- Sits between a soft battery and the front wall of its holder in a small flying toy.
- Gap when the battery is latched: 2.8 mm.
- Wall: 20.6 mm wide inside, with corner radii of 1 mm. Battery face: 20 x 7.5 mm, resting on the holder's floor.
- It must push the battery back against its catch with a few newtons, so that nothing rattles, and take up small differences in battery length.
- In a nose-first crash it cushions a 10.5 g battery.
- It must stay in place when the battery is out.
- 100,000 a year.

Only something soft can fill a gap that varies and still push. Self-adhesive EVA foam does both, and its own glue keeps it on the wall when the battery is out. It is cut from strip with a steel-rule die, so the shape is a flat outline.

At 4 mm thick it is squeezed by 1.2 mm in the 2.8 mm gap, or 30%. I estimate about 4 N from that, to be tested on the chosen foam. A pad of just 2.8 mm would fill the gap but not push, and a short battery would rattle.

The outline is 18 x 7 mm. It covers most of the 20 x 7.5 mm battery face, so a crash load is spread over the pouch. It also stays on the flat of the wall, between the corner radii. Its own corners are rounded by 1 mm.

CAD program (build123d, mm):

```python
"""Cell pad."""

from build123d import *

BAY_R = 1
PAD_W = 18
PAD_H = 7
PAD_T = 4

with BuildPart() as p:
    with BuildSketch():
        RectangleRounded(PAD_H, PAD_W, BAY_R)
    extrude(amount=PAD_T)

result = p.part
```
